Where the encoder lead enters a servo motor, water must not get past its jacket or into the hole below. This part fills the space round the lead inside a plastic clamp. Positions run along the lead from the lower face of a crimp ring fixed on the jacket.

- Lead: 6.5 mm, round. The crimp ring is 8.3 across flats.
- Below the ring, the cover's flat surface crosses the lead's axis at 4.7 mm, tilted 23 degrees from square. It has a 7.5 mm hole for the lead.
- Clamp walls at the ring: 11.1 apart sideways; 5.95 from the axis where the space is shortest, 5.15 where it is longest. Four pockets beside the lead are open.
- Drawing the clamp down closes the space.
- Hosed machines, warm motor. 100,000 a year.

Rubber seals only while it is squeezed, so the length starts from the space and adds to it, and the bore starts from the lead and takes from it. On the axis the bush is 5.7 mm long in a space of 4.7. As the clamp is drawn down, the ring presses on its head and its foot presses on the cover round the hole. The 5.9 mm bore grips the jacket by 0.3 mm a side.

The foot is cut at 23 degrees to lie flat on the cover, so the bush must not turn. That is why it is a block of 11 x 10.2 mm and not round: the clamp's side walls key it. Squeezed rubber has to go somewhere, so the corners are rounded to R3, which leaves room to bulge. NBR pressed in a closed mould gives the slanted foot at no extra step.

The part in build123d (millimetres):

```python
"""Encoder bush, drawn unsqueezed. Its head is at z = 0, which lies 0.3 above the lower face of the crimp ring; its foot is cut to the slant of the cover."""

from math import cos, radians, sin, tan
from build123d import *

SIZE = 60
HALF = SIZE / 2
BRACKET_END = 56.5
MOULD_DRAFT = 1
GASKET_T = 1
COVER_SQUEEZE = 0.2
COVER_Z = BRACKET_END + GASKET_T - COVER_SQUEEZE
CLAMP_EAVES = (58.4, 79.5, 35.7)
CLAMP_SLOPE = 22
CLAMP_WALL = 2
CLAMP_CABLE_AT = 8.3
ENCODER_CABLE_D = 6.5
ENCODER_BUSH = (11, 10.2, 3)  # keyed by the room in the clamp: width, length, corner radius
BUSH_SQUEEZE = 0.3  # of a bush on its lead, a side, and of its head under the crimp ring
ENCODER_BUSH_CRUSH = 0.6  # of its foot on the cover
CRIMP_RING = (1.8, 3, 0.4)  # anchors a jacket: flats over the lead's diameter, length, bite a side
SLOPE = Plane((0, CLAMP_EAVES[2], CLAMP_EAVES[0]), x_dir=(-1, 0, 0), z_dir=(0, cos(radians(CLAMP_SLOPE)), -sin(radians(CLAMP_SLOPE))))  # the clamp's front roof; its y runs up the slope


def cover_top(z):
    """Height of the encoder cover's drafted top."""
    return HALF - (z - COVER_Z) * tan(radians(MOULD_DRAFT))


ENCODER_RING_PLACE = SLOPE.location * Pos(0, CLAMP_CABLE_AT, -CLAMP_WALL - CRIMP_RING[1])
ENCODER_BUSH_PLACE = ENCODER_RING_PLACE * Pos(0, 0, BUSH_SQUEEZE)

head = ENCODER_BUSH_PLACE.position
slant = CLAMP_SLOPE + MOULD_DRAFT
length = (head.Y - cover_top(head.Z) + ENCODER_BUSH_CRUSH) * cos(radians(MOULD_DRAFT)) / cos(radians(slant))
with BuildPart() as bush:
    with BuildSketch():
        RectangleRounded(*ENCODER_BUSH)
    extrude(amount=-2 * length)
    split(bisect_by=Plane((0, 0, -length), z_dir=(0, sin(radians(slant)), cos(radians(slant)))))
    Hole(ENCODER_CABLE_D / 2 - BUSH_SQUEEZE)

result = bush.part
```
